- Job: one of two cross members that hang a rover's differential between the body's side plates and stop the body from pitching.
- Datum: top face of the differential plate, at the rover's centreline.
- Side plates: inner faces 244 mm to either side. Each has two 4.5 mm holes, 5.5 and 19.5 mm above the datum.
- Differential plate, 4 mm thick, lies underneath: 3.4 mm holes 45 mm to either side, and a 3 mm dowel in the middle that stands 6 mm proud.
- Load: 520 N up or down, shared by the two points at ±45 mm.
- Room: a shaft end lies 8 mm from the dowel's axis on one side; 50 mm upward.
- Dry and dusty; weight matters.
- Four a year.

The load bends a 488 mm span vertically, so height counts. I take 25 x 8 mm flat bar in 6061-T6 and stand it on edge. With 260 N at each point, 199 mm from the ends, the moment is 52 N m. As a simple beam it sags about 1.7 mm; laid flat it would sag about 16.

Eighteen 14 mm holes along the middle height save weight where bending stress is low. The weakest section, at a screw hole underneath, still has about 590 mm³, which gives 88 MPa.

The bar is sawn a little too long and its ends are milled to 488 mm, since its square ends set the distance between the side plates. Each end has two M4 threads, 12 mm deep and 14 mm apart, so that it can't turn. Underneath are two M3 threads and a 3.05 mm reamed hole, 7 mm deep, for the dowel.

CAD program (build123d, mm):

```python
"""Differential bar. It stands on edge, because the pair holds the body against pitching.
The origin is the bar's centre, 12.5 above the top face of the differential plate; x runs along the bar and z up."""

from build123d import *

HALF_W = 250
SIDE_T = 6
INNER_HALF_W = HALF_W - SIDE_T
BAR_TOP_X = (-170, -45, 45, 170)
DIFF_BAR_T = 8
DIFF_BAR_H = 25
DIFF_BAR_BOLTS = (-7, 7)
DOWEL_PLAY = 0.05
END_TAP = {3: 10, 4: 12, 5: 14, 6: 14}  # depths of tapped holes, by thread size
ON_BASE = (Align.CENTER, Align.CENTER, Align.MIN)
X, Y, Z = Vector(1, 0, 0), Vector(0, 1, 0), Vector(0, 0, 1)


def holes(mouths, along, d, depth, sink=0):
    """Holes that start at the mouths and run along a direction; sink is the diameter of a 90 degree countersink."""
    with Locations(*[Plane(origin=m, z_dir=along) for m in mouths]):
        Cylinder(d / 2, depth, align=ON_BASE, mode=Mode.SUBTRACT)
        if sink:
            Cone(sink / 2, d / 2, (sink - d) / 2, align=ON_BASE, mode=Mode.SUBTRACT)


DIFF_BAR_HOLE, DIFF_BAR_HOLE_X = 14, (22, *range(68, 223, 22))  # they lighten it

with BuildPart() as bar:
    Box(2 * INNER_HALF_W, DIFF_BAR_T, DIFF_BAR_H)
    for s in (-1, 1):
        holes([(s * INNER_HALF_W, 0, z) for z in DIFF_BAR_BOLTS], X * -s, 4, 12)
    holes([(x, 0, -DIFF_BAR_H / 2) for x in BAR_TOP_X[1:3]], Z, 3, END_TAP[3])
    holes([(0, 0, -DIFF_BAR_H / 2)], Z, 3 + DOWEL_PLAY, 7)
    holes([(s * x, DIFF_BAR_T / 2, 0) for s in (-1, 1) for x in DIFF_BAR_HOLE_X], -Y, DIFF_BAR_HOLE, DIFF_BAR_T)

result = bar.part
```
